A gripper's nose, 48 x 26 mm, is open where a 10.1 mm slot crosses it, and needs a cover that keeps swarf off the mechanism, whose nearest part stops 0.8 mm behind the cover's rear face. Two DIN 965 M4 screws, with heads 7.5 mm across and 2.2 mm high, hold it on the centre line, 16.5 mm apart across the slot, and may not stand proud. Two fingers, 10 mm thick, pass through it on pivots 14.5 mm behind its rear face and 18 mm either side of the centre; their inner faces lie 14 mm from the centre when parallel, they close up to 2.1° further and swing outwards to 90°, while four switch grooves in the broad faces (20.5 mm apart, mouth 3.2 mm, round 4.2 mm, centred 2.5 mm deep) must stay open at the front, on 1,000 grippers a year.

This is a flat cover with an intricate outline, so it is laser-cut from 2.5 mm stainless 304 sheet and needs no tool. The thickness follows from the screws: a 2.2 mm head sinks flush and still leaves metal under it. The countersinks are 8.4 mm across at the face. With one screw on each side of the slot, the plate also ties the two sides of the nose together.

A notch in each narrow side lets a finger through. It reaches in to 12.8 mm from the centre. At 2.1° past parallel, a finger's inner face has moved in by 17 x sin 2.1° = 0.6 mm at the plate's front, to 13.4 mm, so about 0.6 mm stays free. The notch is 10.6 mm wide, which leaves 0.3 mm on each side of the finger. It is open to the outside, so the finger can swing out. The four switch grooves are cut in the same outline.

CAD program (build123d, mm):

```python
"""Front plate."""

from build123d import *

WIDTH = 48
HEIGHT = 26
PLATE_T = 2.5
EDGE_R = 0.4
GROOVE_SPAN, GROOVE_MOUTH, GROOVE_D, GROOVE_SINK = 20.5, 3.2, 4.2, 2.5
NOTCH_SPAN, NOTCH_W = 25.6, 10.6
SCREW_M = 4
SCREW_SPAN = 16.5
SCREW_HOLE_D, SCREW_HEAD_D, SCREW_HEAD_H = 4.5, 7.5, 2.2  # DIN 965
HEAD_RIM = SCREW_HEAD_H - (SCREW_HEAD_D - SCREW_M) / 2
COUNTERSINK_D = SCREW_HEAD_D + 2 * HEAD_RIM


def body_profile():
    """The nose's outline, with its four switch grooves."""
    with BuildSketch() as profile:
        Rectangle(WIDTH, HEIGHT)
        with GridLocations(GROOVE_SPAN, HEIGHT - 2 * GROOVE_SINK, 2, 2):
            Circle(GROOVE_D / 2, mode=Mode.SUBTRACT)
        with GridLocations(GROOVE_SPAN, HEIGHT, 2, 2):
            Rectangle(GROOVE_MOUTH, 2 * GROOVE_SINK, mode=Mode.SUBTRACT)
        fillet([v for v in profile.vertices() if abs(v.Y) > HEIGHT / 2 - GROOVE_SINK + EDGE_R], EDGE_R)
    return profile.sketch


def plate_outline():
    with BuildSketch() as outline:
        add(body_profile())
        with GridLocations(WIDTH, 0, 2, 1):
            RectangleRounded(WIDTH - NOTCH_SPAN, NOTCH_W, EDGE_R, mode=Mode.SUBTRACT)
    return outline.sketch


with BuildPart() as plate:
    extrude(plate_outline(), PLATE_T)
    with Locations((0, 0, PLATE_T)), GridLocations(0, SCREW_SPAN, 1, 2):
        CounterSinkHole(SCREW_HOLE_D / 2, COUNTERSINK_D / 2, PLATE_T, 90)

result = plate.part
```
